Two copper plates share out a drone's battery current, up to 216 A at 25 V. They need an insulating base that holds them on an aluminium frame plate. Yearly need: 60.

Datum: hub centre, on top of the frame plate. Each copper plate is a 48 mm disc, 1.5 mm thick, with a bar 11 mm wide. Their undersides lie at z = 7.5 and z = 11. A PET sheet 2 mm thick fills the gap between them, as far as y = 41.1. Both have four 6 mm holes on a 24 mm circle, at 45 degrees to the axes. On the same circle, threaded M3 standoffs of 4.2 mm diameter rise 6 mm from the frame.

The bars end in M4 terminals at (-7.5, 47), the lower plate, and (7.5, 47), the upper one. Their screws come from above and end 5.5 mm under the bars; their nuts must not turn. Leads of 3.2 mm are soldered along the lower plate's underside, near its rim. A switch stands at y = 61. A separate cover encloses the top. Four insulating PEEK screws, M3x16, go down through cover, plates and base into the standoffs, and clamp them all. Expect vibration and some damp.

Everything here is about keeping two live plates apart, and off the frame. Sintered PA12 insulates and makes the stepped shape without a tool.

A 1.3 mm floor follows the plates' outline with 0.4 mm to spare and stops 0.3 mm short of the switch. Four 9 mm bosses lift the lower plate to 7.5 mm, which leaves room for the soldered leads. From each boss a 5.6 mm pilot passes through the lower plate and into the upper one, and locates both; the sheet between them keeps the discs apart. Underneath, pockets 4.6 mm wide and 6.2 mm deep drop over the standoffs, so no metal column reaches the copper. The screws pass through 3.4 mm holes and must stay PEEK: steel ones would carry the frame's metal up through both plates.

Each terminal rests on its own block, one 7.5 mm high and one 11. A hexagon pocket, 7.3 mm across flats, keeps the M4 nut from turning. The screw hole below it stops at the floor: the lower terminal's screw ends at z = 2, and 1.3 mm of nylon still parts it from the frame. A wall 1.3 mm thick and 18.3 mm high stands between the two poles.

CAD program (OpenSCAD, mm):

```openscad
/* Hub base. Locates the plates on four pilots, holds the terminals' nuts, and has a wall between the poles. */

$fn = 96;
eps = 0.01;

PLATE_T = 2;
SWITCH = [42, 46, 20];
SWITCH_Y = 84;
HUB_R = 24;
HUB_T = 1.5;
HUB_LIFT = 7.5;
HUB_GAP = 2;
HUB_SCREW_R = 12;
HUB_PILOT = 6;
BAR_W = 11;
BAR_JOG = 28;
TERMINAL = [7.5, 47];
HUB_WALL = 1.3;
HUB_PLAY = 0.4;
HUB_ROOF = 20.3;
HUB_BOSS = 9;
HUB_PLUS = HUB_LIFT + HUB_T + HUB_GAP;
STANDOFF_H = 8;
CLEAR_M3 = 3.4;
CLEAR_M4 = 4.5;
CLINCH_HOLE_M3 = 4.2;
NUT_M4 = [7, 3.2];

SWITCH_FRONT = SWITCH_Y - SWITCH[1] / 2;
TERMINALS = [[-TERMINAL[0], TERMINAL[1], HUB_LIFT], [TERMINAL[0], TERMINAL[1], HUB_PLUS]];  // minus and plus, at the bars' undersides
HUB_END = SWITCH_FRONT - 0.3;
HUB_TOP = HUB_PLUS + HUB_T;

module at_hub_screws() {
    for (angle = [45 : 90 : 315])
        rotate(angle) translate([HUB_SCREW_R, 0, 0]) children();
}

module block(x0, x1, y0, y1, z0, z1) {
    translate([min(x0, x1), y0, z0]) cube([abs(x1 - x0), y1 - y0, z1 - z0]);
}

// Round both plates and their bars.
module hub_plan(grow, end = HUB_END) {
    half = BAR_W / 2 + grow;
    jog = BAR_JOG - grow * tan(45 / 2);
    side = [[half, 0], [half, jog], [half + TERMINAL[0], jog + TERMINAL[0]], [half + TERMINAL[0], end]];
    circle(HUB_R + grow, $fn = 192);
    polygon(concat(side, [for (i = [3 : -1 : 0]) [-side[i][0], side[i][1]]]));
}

module hexagon(af, height) {
    cylinder(r = af / 2 / cos(30), h = height, $fn = 6);
}

difference() {
    union() {
        linear_extrude(HUB_WALL) hub_plan(HUB_PLAY);
        at_hub_screws() {
            cylinder(d = HUB_BOSS, h = HUB_LIFT);
            cylinder(d = HUB_PILOT - HUB_PLAY, h = HUB_TOP - 0.3);
        }
        block(-HUB_WALL / 2, HUB_WALL / 2, TERMINAL[1] - BAR_W / 2, HUB_END, 0, HUB_ROOF - 2);
        for (t = TERMINALS)
            block(0, t[0] + sign(t[0]) * BAR_W / 2, t[1] - BAR_W / 2, t[1] + BAR_W / 2, 0, t[2]);
    }
    at_hub_screws() translate([0, 0, -eps]) {
        cylinder(d = CLINCH_HOLE_M3 + HUB_PLAY, h = STANDOFF_H - PLATE_T + 0.2 + eps);
        cylinder(d = CLEAR_M3, h = HUB_TOP + eps);
    }
    for (t = TERMINALS) {
        translate([t[0], t[1], t[2] - NUT_M4[1]]) hexagon(NUT_M4[0] + 0.3, NUT_M4[1] + eps);
        translate([t[0], t[1], HUB_WALL]) cylinder(d = CLEAR_M4, h = t[2] - HUB_WALL + eps);
    }
}
```
